One of two side plates of a robot's upper arm, the one that the shoulder drive turns. From the shoulder axis, y runs to the elbow and x to the rear; z runs outward from the inner face.

- Drive hub on the inner face: 46 mm across, 25 mm journal, four M4 threads at radius 19 mm, at 45° and every 90°. Torque 36 N m.
- Elbow at y 214: bearing 26 mm outside with a 28 mm flange on the inner face; 400 N.
- Six spacers with 6.46 mm round ends, 1.5 mm deep in the plate, and M4 threads, at (11.5, 160.5), (12, 107.5), (8, 57.5), (76, 160.5), (76, 95), (76, 30).
- A fixed wall at z 8 has a groove 4.5 mm deep for an 8 mm stop pin at (28.8, -32). It lies clear of the heads of the spacers' screws, with a notch for the one at (76, 30).
- The arm leans from 3.5° behind upright to 81.5° forward. A fixed inductive sensor, 74.8 mm from the shoulder and 6.9° above the rearward horizontal, must switch near upright. Its face is 1 mm off the plate's inner face, and it senses all metals at 2 mm.
- 300 a year, indoors.

The distance from shoulder to elbow is what matters most, so both bores, the pin's hole and the spacers' seats are milled in one set-up from 6061 plate.

I make it 6 mm thick. That leaves 2 mm to the wall, so the hub's screws are countersunk flush. Strength is no issue: 36 N m at the shoulder is 168 N at the elbow, or 24 N m at the lower window, and the section there sees about 5 MPa from it. The elbow's 400 N, if it all runs along the arm, passes 48 mm beside the middle of that section and adds 19 N m; together they make about 11 MPa, and 6061-T6 yields at some 270 MPa. Two windows of 30 x 41 mm take out weight between the spacers.

The elbow's bore is 25.98 mm, a press fit. The spacers' seats are 6.5 mm across and 1.5 mm deep, so they line this plate up with its partner.

Below the shoulder a keel with an 8 mm radius carries the stop pin, which is pressed in and reaches 4 mm into the groove. The heel's lower edge runs at y 10; it crosses the sensor's centre within 1° of upright.

The model, in CadQuery:

```python
"""Left upper plate. Screwed to the shoulder drive's hub."""

import math
import cadquery as cq


def polar(length, angle):
    return (length * math.cos(math.radians(angle)), length * math.sin(math.radians(angle)))


UPPER_LENGTH = 214
CLEAR = {3: 3.4, 4: 4.5, 5: 5.3}
SUNK_HEAD = {3: (6.72, 2), 4: (8.96, 2.5)}  # ISO 10642: head, key
LEAD = 0.4  # lead-in chamfers
EDGE = 0.5  # chamfer round the plate and its windows
PRESS = 0.02
STOP_D = 8  # dowels that are end stops
ELBOW_BEARING = (10, 26, 8, 15.1)  # F6000-ZZ
IDLER_BEARING = (25, 37, 7, 28.8)  # F6805-2RS, in the partner plate; the hub's journal has the size of its bore
STOP_BOSS_R = 8
SHOULDER_STOP_R = 43
SHOULDER_STOP_ANGLE = -48
SHOULDER_STOP_AT = polar(SHOULDER_STOP_R, SHOULDER_STOP_ANGLE)
HUB_BOLT_R = 19
HUB_BOLTS = [polar(HUB_BOLT_R, 45 + 90 * k) for k in range(4)]
JOURNAL_D = IDLER_BEARING[0]
UPPER_T = 6
UPPER_HEEL = 10  # lower edge
LEFT_KEEL = [(polar(39, SHOULDER_STOP_ANGLE - 24), -8), (SHOULDER_STOP_AT, STOP_BOSS_R)]  # behind the fixed wall, round the stop pin
UPPER_OUTLINE = [((60, UPPER_HEEL - 10), -10), ((75.5, UPPER_HEEL + 6), 6), ((75.5, 168), 6), ((73.5, 180), -6), ((67.5, 206), 0),
                 ((0, UPPER_LENGTH), 26), ((6, 212), 32), ((-15, 162), -22), ((-1, 68.5), -8), ((0, 0), 30)]
UPPER_WINDOWS, WINDOW_W, WINDOW_H, WINDOW_R = [(39, 70), (39, 134.5)], 30, 41, 5
UPPER_STANDOFFS = [(11.5, 160.5), (12, 107.5), (8, 57.5), (76, 160.5), (76, 95), (76, 30)]
UPPER_SPARE_HOLES = [(72, 128), (72, 61)]  # M4
STANDOFF_SEAT_D, STANDOFF_SEAT_H = 6.5, 1.5  # the long standoffs are piloted in both plates, which lines up the shoulder bores


def contour(chain):
    """The wire round a counter-clockwise chain of (centre, radius) bends, joined by their tangents."""
    straights = []
    for ((ax, ay), ra), ((bx, by), rb) in zip(chain, chain[1:] + chain[:1]):
        heading = math.atan2(by - ay, bx - ax) + math.asin((ra - rb) / math.hypot(bx - ax, by - ay))
        out_x, out_y = math.sin(heading), -math.cos(heading)
        straights.append(((ax + out_x * ra, ay + out_y * ra), (bx + out_x * rb, by + out_y * rb)))
    first, end = straights[0]
    wire = cq.Workplane("XY").moveTo(*first).lineTo(*end)
    for (_, radius), (leaves, ends) in zip(chain[1:], straights[1:]):
        if radius:
            wire = wire.tangentArcPoint(leaves, relative=False)
        wire = wire.lineTo(*ends)
    return wire.tangentArcPoint(first, relative=False).close()


windows = (
    cq.Workplane("XY")
    .pushPoints(UPPER_WINDOWS)
    .rect(WINDOW_W, WINDOW_H)
    .extrude(UPPER_T)
    .edges("|Z")
    .fillet(WINDOW_R)
)

plate = (
    contour(UPPER_OUTLINE + LEFT_KEEL)
    .extrude(UPPER_T)
    .cut(windows)
    .faces("|Z")
    .edges()
    .chamfer(EDGE)
)

# Elbow bearing, with a lead-in at both ends
elbow_d = ELBOW_BEARING[1] - PRESS
plate = (
    plate.faces(">Z")
    .workplane(origin=(0, 0, UPPER_T))
    .pushPoints([(0, UPPER_LENGTH)])
    .hole(elbow_d)
    .edges("%CIRCLE")
    .filter(lambda e: abs(e.radius() - elbow_d / 2) < 1e-4)
    .chamfer(LEAD)
)

# From the inner face, where the workplane's y points down the plate
plate = (
    plate.faces("<Z")
    .workplane(origin=(0, 0, 0))
    .pushPoints([(x, -y) for x, y in UPPER_STANDOFFS])
    .cboreHole(CLEAR[4], STANDOFF_SEAT_D, STANDOFF_SEAT_H)
    .faces("<Z")
    .workplane(origin=(0, 0, 0))
    .pushPoints([(0, 0)])
    .cskHole(JOURNAL_D, JOURNAL_D + 2 * LEAD, 90)
)

# From the outer face
stop_d = STOP_D - PRESS
plate = (
    plate.faces(">Z")
    .workplane(origin=(0, 0, UPPER_T))
    .pushPoints(UPPER_SPARE_HOLES)
    .hole(4)
    .faces(">Z")
    .workplane(origin=(0, 0, UPPER_T))
    .pushPoints([SHOULDER_STOP_AT])
    .cskHole(stop_d, stop_d + 2 * LEAD, 90)
    .faces(">Z")
    .workplane(origin=(0, 0, UPPER_T))
    .pushPoints(HUB_BOLTS)
    .cskHole(CLEAR[4], SUNK_HEAD[4][0], 90)
)

result = plate
```
